- Holds the right side of a display, and of the shell in front of it, to a robot's frame.
- Datum: the floor under the drive axle's middle; x to the robot's left, y rearward, z up, in mm.
- Upright: outer face at x −100, with a slot for M4 nuts along y −75.
- Deck: top at z 194, M4 threads at (−115, −145) and (−115, −110).
- Display: its back leans rearward 10°; M4 threads at (−115, −168, 311) and (−115, −111, 636).
- Shell: boss ends face rearward at (−115, −178, 214) and (−115, −101, 700), for 3.9 tapping screws.
- The shell's sides leave room out to at least x −130.
- Load: about 2 kg, and hands on the touch screen.
- Indoors; 1,000 a year.

All these fixings lie in line at x −115, beside an upright whose face is at x −100. That suits one flat web with flanges: 3 mm 5052-H32, laser-cut and bent, an alloy that folds without cracking.

The web lies against the upright. Its front edge follows the display, so it is about 100 mm deep at the display's lower edge and 23 mm at the top. Four flanges fold outward to x −124: a long one that leans 10° behind the display, a tab for each of the shell's bosses, and a foot. With all folds going one way, every screw can be reached from the side, the rear or above.

The foot matters most for fitting. Nuts slide in the upright's slot, so they can't set a height; the foot stands on the deck and does. Display and shell share the bracket, so the gap between them depends on one piece. All screw holes are 4.5 mm, which leaves some play to line things up.

CAD program (CadQuery, mm):

```python
"""Right screen bracket."""

import math
import cadquery as cq

BODY_FOOT = 190
LEAN = 10
SCREEN_H = 410
SCREEN_Y = -192
SCREEN_Z = 275
FACE_WALL = 4.2
PANEL_T = 11
GASKET = 2
PANEL_SCREW_S = (40, 370)
SHELL_BOSSES = [(-178, 214), (-101, 700)]  # y of the seat, z
DECK_T, ALU = 4, 3
UPRIGHT_X, UPRIGHT_Y, UPRIGHT = 90, -65, (20, 40)  # slot 6 profile
FLANGE_X, FLANGE_END = 115, 124
BRACKET_FOOT_Y = (-145, -110)
BRACKET_SCREW_Z = (260, 640)
DECK_TOP = BODY_FOOT + DECK_T
UPRIGHT_OUT = UPRIGHT_X + UPRIGHT[0] / 2
UPRIGHT_FRONT = UPRIGHT_Y - UPRIGHT[1] / 2
CORE_Y = (UPRIGHT_Y - UPRIGHT[0] / 2, UPRIGHT_Y + UPRIGHT[0] / 2)
PANEL_BACK = FACE_WALL + GASKET + PANEL_T
X, Y, Z = cq.Vector(1, 0, 0), cq.Vector(0, 1, 0), cq.Vector(0, 0, 1)
CLEAR = {3: 3.4, 4: 4.5, 5: 5.5, 6: 6.6}


def sin(degrees):
    return math.sin(math.radians(degrees))


def cos(degrees):
    return math.cos(math.radians(degrees))


def tan(degrees):
    return math.tan(math.radians(degrees))


def face_y(z):
    """Where the leaning front of the body lies at height z."""
    return SCREEN_Y + (z - SCREEN_Z) * tan(LEAN)


FACE = cq.Plane(origin=(0, SCREEN_Y, SCREEN_Z), xDir=(1, 0, 0), normal=(0, -cos(LEAN), sin(LEAN)))  # origin at the lower edge of the lit area


def rod(at, along, d, length):
    return cq.Solid.makeCylinder(d / 2, length, cq.Vector(at), along)


side = -1

web, end, rear = side * (UPRIGHT_OUT + ALU / 2), side * FLANGE_END, UPRIGHT_Y - 1


def strip(workplane, seat, tip, t):
    """The section of a bent sheet, from the flange on its seat to the tip along the web; the inside radius is one thickness."""
    outer = web - side * t / 2
    return (
        workplane.moveTo(end, seat)
        .lineTo(outer + side * 2 * t, seat)
        .tangentArcPoint((outer, seat + 2 * t), relative=False)
        .lineTo(outer, tip)
        .lineTo(outer + side * t, tip)
        .lineTo(outer + side * t, seat + 2 * t)
        .tangentArcPoint((outer + side * 2 * t, seat + t), relative=False)
        .lineTo(end, seat + t)
        .close()
    )


def edge(z):
    return face_y(z) + PANEL_BACK / cos(LEAN) + 3 * ALU


low, top = DECK_TOP + 3 * ALU, SHELL_BOSSES[1][1] + 8
low_y = SHELL_BOSSES[0][0] + 3 * ALU
knee = SCREEN_Z + (low_y - edge(SCREEN_Z)) / tan(LEAN)

part = (
    cq.Workplane("YZ", origin=(web, 0, 0))
    .polyline([(rear, low), (rear, top), (edge(top), top), (low_y, knee), (low_y, low)])
    .close()
    .extrude(ALU / 2, both=True)
    .edges("|X and >Y")
    .fillet(4)
)
for z0, z1 in ((290, 380), (400, 490)):
    window = (
        cq.Workplane("YZ", origin=(web, 0, 0))
        .polyline([(UPRIGHT_FRONT - 5, z0), (UPRIGHT_FRONT - 5, z1), (edge(z1) + 14, z1), (edge(z0) + 14, z0)])
        .close()
        .extrude(ALU, both=True)
        .edges("|X")
        .fillet(6)
    )
    part = part.cut(window)

across = cq.Plane(origin=FACE.toWorldCoords((0, 10, 0)), xDir=X, normal=FACE.yDir)
part = part.union(strip(cq.Workplane(across), PANEL_BACK, PANEL_BACK + 4 * ALU, ALU).extrude(SCREEN_H - 20))

for y, z in SHELL_BOSSES:
    part = part.union(strip(cq.Workplane("XY", origin=(0, 0, z)), y, y + 5 * ALU, ALU).extrude(8, both=True))
    part = part.cut(rod((side * FLANGE_X, y, z), Y, CLEAR[4], ALU))

y0, y1 = BRACKET_FOOT_Y
foot = strip(cq.Workplane("XZ", origin=(0, (y0 + y1) / 2, 0)), DECK_TOP, low + ALU, ALU)
part = part.union(foot.extrude((y1 - y0) / 2 + 10, both=True))

for y in BRACKET_FOOT_Y:
    part = part.cut(rod((side * FLANGE_X, y, DECK_TOP), Z, CLEAR[4], ALU))
for s in PANEL_SCREW_S:
    part = part.cut(rod(FACE.toWorldCoords((side * FLANGE_X, s, -PANEL_BACK)), FACE.zDir * -1, CLEAR[4], ALU))
for z in BRACKET_SCREW_Z:
    part = part.cut(rod((side * UPRIGHT_OUT, CORE_Y[0], z), X * side, CLEAR[4], ALU))

result = part
```
